Top covering of a drone's right outer wing, 60 a year. Datum in mm: leading edge at the root; x aft, y outboard, z up from the chord plane.
- Covers y 0 to 800. The leading edge is straight; the chord tapers from 320 to 221.
- Outside shape: highest at 33% of the chord, 9.4% of it above the chord plane; the trailing edge is 2.6 thick in all.
- Meets the lower skin in the chord plane, glued.
- Aileron: from y 432 outward, hinged 52 ahead of the trailing edge, with a round nose of 7.5 radius. It swings 20° each way.
- End fittings reach 10 inside at both ends. Ribs and stringers support it, with no more than 75 between stringers.
- Suction of about 900 N/m² at 3 g; full sun.

At 900 N/m² a field between stringers sees little load, so mass and a true shape decide. I form ASA sheet of 1.1 mm, which ends up about 0.9 thick. The skin then weighs near 190 g. ASA stands the sun.

The split in the chord plane makes the skin an open, shallow shape that lifts straight off its tool. Its edge is trimmed 0.08 mm above that plane for the glue.

From the aileron's inner end outward, the trailing part is routed away along a line 6 mm ahead of the hinge. The aileron's nose reaches 7.5 mm ahead, so the skin covers it by 1.5 mm and the slot stays narrow at every angle. The cut runs out through the tip end, which leaves no thin strip behind the aileron, and its inner corner is rounded by 2.5.

CAD program (build123d, mm):

```python
"""Right upper skin."""

import math
from collections import namedtuple
from functools import cache
from build123d import *

BOND, SEAM = 0.1, 0.08  # glue line; each half's share of the one in a butt seam
ROOT_CHORD, TIP_CHORD, HALF_SPAN = 320, 215, 1600
CREST, CREST_AT = 0.094, 0.33  # upper surface, in chords
FLAT_FROM, FLAT_SLOPE = 0.2, 2  # the flat underside begins here and closes at this angle
SKIN, EDGE = 0.9, 1.3  # wall, half the trailing edge
NOSE_LAP = 12
PANEL_Y = 754
PANEL_SKIN = 800
RIB_WEB = 3.5
MILL_R = 3.5
TAIL_EDGE = 0.8
HINGE_R = 7.5
SURFACE_CHORD = 52
COVE = 6
AILERON_L = 375
AILERON_S = 620
END_GAP = 2


def tan(degrees):
    return math.tan(math.radians(degrees))


def spot(place, x=0, y=0, z=0):
    return (place * Pos(x, y, z)).position


def about(size, middle=0):
    return middle - size / 2, middle + size / 2


def rounded(corners, r):
    with BuildSketch() as outline:
        Polygon(*corners, align=None)
        fillet(outline.vertices(), r)
    return outline.sketch


def root_of(rising, low, high):
    for _ in range(24):
        middle = (low + high) / 2
        low, high = (middle, high) if rising(middle) < 0 else (low, middle)
    return low


class Panel(namedtuple("Panel", "length nose0 tail0 nose1 tail1 cambered")):
    """A flying surface: x aft, y along the span, z across its thickness; its edges at y = 0 and y = length."""

    def edges(self, s):
        t = s / self.length
        return self.nose0 + (self.nose1 - self.nose0) * t, self.tail0 + (self.tail1 - self.tail0) * t

    @property
    def sweep(self):
        return math.degrees(math.atan2(self.tail0 - self.tail1, self.length))

    def hinge(self, s, ahead=0):
        """x of the hinge line, or of a line so far ahead of it."""
        return self.edges(s)[1] - (SURFACE_CHORD + ahead) / math.cos(math.radians(self.sweep))

    def flat(self, s, x):
        """How far the flat flank lies from the chord plane."""
        if self.cambered:
            return EDGE + (self.edges(s)[1] - x) * tan(FLAT_SLOPE)
        return HINGE_R + (self.hinge(s) - x) * tan(FLAT_SLOPE)

    def curves(self, s, side, depth=0, cut=None):
        """Control points of the upper (1) or lower (-1) surface, depth under the skin, from the nose aft; a flat flank may be cut short."""
        nose, tail = self.edges(s)
        chord = tail - nose
        if self.cambered and side > 0:
            top, crest = CREST * chord - depth, nose + CREST_AT * chord
            return [[(nose + depth, 0), (nose + depth, 0.04 * chord - 0.7 * depth), (nose + 0.13 * chord + 0.3 * depth, top), (crest, top)],
                    [(crest, top), (nose + 0.56 * chord, top), (nose + 0.8 * chord, 0.05 * chord - 1.03 * depth), (tail - depth, EDGE - 0.8 * depth)]]
        on_flat = lambda x: (x, side * (self.flat(s, x) - depth))
        lead, start = on_flat(nose + 0.3 * FLAT_FROM * chord + 0.3 * depth), on_flat(nose + FLAT_FROM * chord)
        end = on_flat(cut or (tail - depth if self.cambered else self.hinge(s)))
        wedge = [] if cut or self.cambered else [[end, (tail - depth, side * max(TAIL_EDGE - depth, 0.1))]]
        return [[(nose + depth, 0), (nose + depth, 0.75 * lead[1]), lead, start], [start, end], *wedge]

    def height(self, s, x, side, depth=0):
        def along(points, t):
            return points[0] if len(points) == 1 else along([(a[0] + (b[0] - a[0]) * t, a[1] + (b[1] - a[1]) * t) for a, b in zip(points, points[1:])], t)
        curve = next(c for c in self.curves(s, side, depth) if c[-1][0] >= x)
        return along(curve, root_of(lambda t: along(curve, t)[0] - x, 0, 1))[1]

    def section(self, s, depth=0, cut=None):
        return joined(self.curves(s, 1, depth, cut), self.curves(s, -1, depth, cut))

    def body(self, start, end, depth=0):
        return Solid.make_loft([station(s) * self.section(s, depth) for s in (start, end)], True)

    def skin(self, side, start, end):
        """Half of the covering; on the tail it ends at the cove."""
        def crescent(s):
            cut = None if self.cambered else self.hinge(s, COVE)
            faces = [self.curves(s, side, depth, cut) for depth in (0, SKIN)]
            return joined(*(face + [[face[-1][-1], (face[-1][-1][0], 0)]] * self.cambered for face in faces))
        return Solid.make_loft([station(s) * crescent(s) for s in (start, end)], True)

    def lightening(self, s, xs, web=RIB_WEB):
        """A window in a rib, from one x to another."""
        corners = [(x, self.height(s, x, side, SKIN + BOND) - side * web) for x, side in ((xs[0], -1), (xs[1], -1), (xs[1], 1), (xs[0], 1))]
        return rounded(corners, min(MILL_R, 0.45 * (corners[3][1] - corners[0][1]), 0.45 * (corners[2][1] - corners[1][1])))

    def nose_part(self, start, end, depth):
        """What lies deeper than depth, from the leading edge to the end of its strip."""
        return self.body(start, end, depth).split(Plane((self.nose0 + NOSE_LAP, 0, 0), z_dir=(self.length, self.nose0 - self.nose1, 0)), Keep.BOTTOM)

    def stringer(self, s, side, root, tip=0):
        """The place at s on a line along the inside of a skin: y runs along the line, and z away from the skin."""
        tip = tip or root * self.tail1 / self.tail0
        def at(s, aft=0):
            x = root + (tip - root) * s / self.length + aft
            return Vector(x, s, self.height(s, x, side, SKIN + BOND))
        along, chordwise = at(self.length) - at(0), at(s, 0.5) - at(s, -0.5)
        inward = chordwise.cross(along) * -side
        return Location(Plane(at(s), along.cross(inward), inward))

    def linkage(self, s, side=1):
        """The place on the hinge line at s: y along it, x aft along the lower flank."""
        slope = math.degrees(math.atan(tan(FLAT_SLOPE) / math.cos(math.radians(self.sweep))))
        return Pos(self.hinge(s), side * s, HINGE_R - self.flat(s, self.hinge(s))) * Rot(0, 0, side * self.sweep) * Rot(0, -slope, 0)


def joined(first, second):
    """A closed outline from two chains of curves that both run aft."""
    links = [[first[k][k], second[k][k]] for k in (0, -1) if first[k][k] != second[k][k]]
    return Wire([Edge.make_line(*c) if len(c) == 2 else Edge.make_bezier(*c) for c in first + links[-1:] + second[::-1] + links[:-1]])


def station(s):
    return Plane.XZ.offset(-s)


PANEL_L = HALF_SPAN - PANEL_Y
OUTER = Panel(PANEL_L, 0, ROOT_CHORD, 0, TIP_CHORD, True)
AILERON = OUTER.linkage(AILERON_S)


def opening(x, y, length, width, r=3, turn=0):
    """A routed window: (place, length, width, corner radius)."""
    return Pos(x, y) * Rot(0, 0, turn), length, width, r


def routed_skin(panel, side, start, end, openings=()):
    with BuildPart() as skin:
        add(panel.skin(side, start, end))
        split(bisect_by=Plane((0, 0, side * SEAM), z_dir=(0, 0, side)))
        if openings:
            with BuildSketch() as cuts:
                for place, length, width, r in openings:
                    with Locations(place):
                        RectangleRounded(length, width, r)
            extrude(cuts.sketch, 50, both=True, mode=Mode.SUBTRACT)
    return skin.part


AILERON_ENDS = about(AILERON_L + 2 * END_GAP)
NOTCH_MIDDLE = spot(AILERON, 50 - COVE, AILERON_ENDS[0] + 250)
AILERON_OPENING = opening(NOTCH_MIDDLE.X, NOTCH_MIDDLE.Y - 1, 100, 500, 2.5, OUTER.sweep)
PANEL_UPPER_OPENINGS = [AILERON_OPENING]


@cache
def make_right_upper_skin():
    return routed_skin(OUTER, 1, 0, PANEL_SKIN, PANEL_UPPER_OPENINGS)


result = make_right_upper_skin()
```
